Wanted: a cover for one end of a belt drive's housing, the end where the belt is tensioned. It keeps fingers and dirt from the roller behind it. 400 a year, indoors; no working load.

Datum: middle of the housing end's lower edge.
- End face 98 wide, 78 high. The deck below runs 7 mm further out.
- Opening 50 wide, from the lower edge up to 72.
- M4 threads, 9 deep, at ±38 across, heights 23 and 60.
- Two M6 tension screws stand out at ±35, height 12. Their hexagon heads and the lock nuts on the housing face measure 10 across flats.
- The cover must come off and go on without disturbing the tension.

The cover has to slip over screws that are already set and locked. A 10 mm hexagon is 11.5 mm across its corners, so two 12.5 mm holes let heads and nuts through.

It is milled from 6061 plate to the housing's outline, 98 by 78 mm. A thickness of 7 mm brings it flush with the deck and lets the M4 heads sink 4.4 mm, with 2.6 mm left under them. Next to each tension hole, 1.4 mm of metal remains to the nearest counterbore, which is enough for a piece without load.

On the inside, a spigot 1.5 mm high enters the opening with 0.3 mm of play all round. It places the cover while the screws go in. Its edge is chamfered by 0.5 mm so that it finds its way.

The part in build123d (millimetres):

```python
"""Tension cover. It comes off over the tension screws and their lock nuts."""

from functools import cache
from build123d import *

LEAD_IN = 0.5
CLEAR = {3: 3.4, 4: 4.5, 5: 5.5, 6: 6.6}
SINK_D = {3: 6, 4: 7.5, 5: 9.5, 6: 11}
SINK_DEPTH = {4: 4.4, 5: 5.4, 6: 6.4}
BELT_Z = 60
PILOT_PLAY = 0.3
PILOT_R = 2
DECK_Z = 63
DECK_T = 10
HEAD_Z = DECK_Z + DECK_T
HEAD_W, HEAD_TOP, COVER_T = 98, 151, 7
TUNNEL_W, ROOF_T, COVER_PILOT = 50, 6, 1.5
COVER_Y = 38
COVER_ZS = (96, 133)
TENSION_Y = 35
TENSION_HOLE = 12.5
HOUSING_H = HEAD_TOP - HEAD_Z
ROLLER_D = 50
AXLE_Z = BELT_Z + ROLLER_D / 2


def grid(us, vs):
    return [(u, v) for u in us for v in vs]


def mirrored(value):
    return (-value, value)


@cache
def sunk(d, through, depth=None):
    """The room of a counterbored hole for a cap screw, down from z = 0."""
    return Solid.make_cylinder(CLEAR[d] / 2, through, -Plane.XY) + Solid.make_cylinder(SINK_D[d] / 2, depth or SINK_DEPTH[d], -Plane.XY)


def drilled(d, depth):
    return Solid.make_cylinder(d / 2, depth, -Plane.XY)


tension_holes = mirrored(TENSION_Y)

with BuildPart() as cover:
    Box(HEAD_W, HOUSING_H, COVER_T, align=(Align.CENTER, Align.MIN, Align.MIN))
    with BuildSketch():
        with Locations((0, (HOUSING_H - ROOF_T) / 2)):
            RectangleRounded(TUNNEL_W - 2 * PILOT_PLAY, HOUSING_H - ROOF_T - 2 * PILOT_PLAY, PILOT_R)
    extrude(amount=-COVER_PILOT)
    chamfer(cover.faces().sort_by(Axis.Z)[0].edges(), LEAD_IN)
    with Locations(*[(x, z - HEAD_Z, COVER_T) for x, z in grid(mirrored(COVER_Y), COVER_ZS)]):
        add(sunk(4, COVER_T), mode=Mode.SUBTRACT)
    for x in tension_holes:
        with Locations((x, AXLE_Z - HEAD_Z, COVER_T)):
            add(drilled(TENSION_HOLE, COVER_T), mode=Mode.SUBTRACT)

result = cover.part
```
